- Top of a floor pedestal, where four beams and four floor panels meet.
- Datum: the pedestal's axis and the plate's upper face.
- Below: a stud with a 28 mm collar. Its 11 mm spigot comes up through the plate and is joined there for good.
- Above: four beams, 21 mm wide, at right angles to each other. Each is held by an M6 screw 25 mm from the axis, tightened to 3 N m, whose tip reaches 8.2 mm below the datum face.
- Between the beams: four panel corners, each with a flat underside that starts 17 mm from both beam centrelines and reaches 40 mm from both on the diagonal.
- Load: an estimated 0.7 kN from each panel corner, while the beams take the rest of the panel's load; with panels out, up to 1.8 kN from one beam's end.
- Panels and beams earth through this part, so its surface must conduct.
- Indoors; 400,000 a year.

Each panel corner needs support beyond 17 mm from both beam centrelines. A 75 mm square reaches 37.5 mm and leaves a 27 mm square between the beams.

The plate is 3 mm S235, made in a progressive die and zinc plated so that its contacts conduct. At worst a panel corner presses on the plate's corner, 33.7 mm outside the line through two screw holes. Less the holes, the plate is 58.7 mm wide there, with a modulus of 88 mm³: 700 x 33.7 / 88 = 268 MPa on average, above the 235 MPa yield. A beam pressing 1.8 kN on the very edge would give 1,800 x 23.5 / 112.5 = 376 MPa, also above the yield. In both cases the plate would bend until the load bears nearer the stud's collar, so a set is possible. Both cases must be tested.

Three millimetres gives an M6 screw only three threads. The die therefore draws a collar 1.2 mm deep under each hole, for 4.2 mm of thread without a separate nut. The centre hole is 11.5 mm, an easy fit on the spigot. Four 5 mm holes stand on a 58 mm square.

CAD program (OpenSCAD, mm):

```openscad
// Head plate. Z = 0 is its underside; the brief's datum face, the upper one, is at Z = HEAD_T.

$fn = 96;

SPIGOT_D = 11;
HEAD_W = 75;
HEAD_T = 3;
HEAD_R = 4;
SPIGOT_HOLE = SPIGOT_D + 0.5;
CORNER_D = 5;
CORNER_PITCH = 58;
SCREW_AT = 25;  // four ISO metric M6 holes, from the pedestal's axis
BUSH_H = 1.2;  // drawn collars under them lengthen the thread
SCREW_D = 6;

eps = 0.01;

module at_screws() {
    for (a = [0 : 90 : 270])
        rotate([0, 0, a])
            translate([SCREW_AT, 0, 0])
                children();
}

module at_corners() {
    for (x = [-1, 1], y = [-1, 1])
        translate([x * CORNER_PITCH / 2, y * CORNER_PITCH / 2, 0])
            children();
}

module through_hole(d) {
    translate([0, 0, -BUSH_H - eps])
        cylinder(d = d, h = BUSH_H + HEAD_T + 2 * eps);
}

module head() {
    difference() {
        union() {
            linear_extrude(HEAD_T)
                offset(r = HEAD_R)
                    square(HEAD_W - 2 * HEAD_R, center = true);
            at_screws()
                translate([0, 0, -BUSH_H])
                    cylinder(d = SCREW_D + HEAD_T, h = BUSH_H + HEAD_T / 2);
        }
        through_hole(SPIGOT_HOLE);
        at_screws() through_hole(SCREW_D);
        at_corners() through_hole(CORNER_D);
    }
}

head();
```
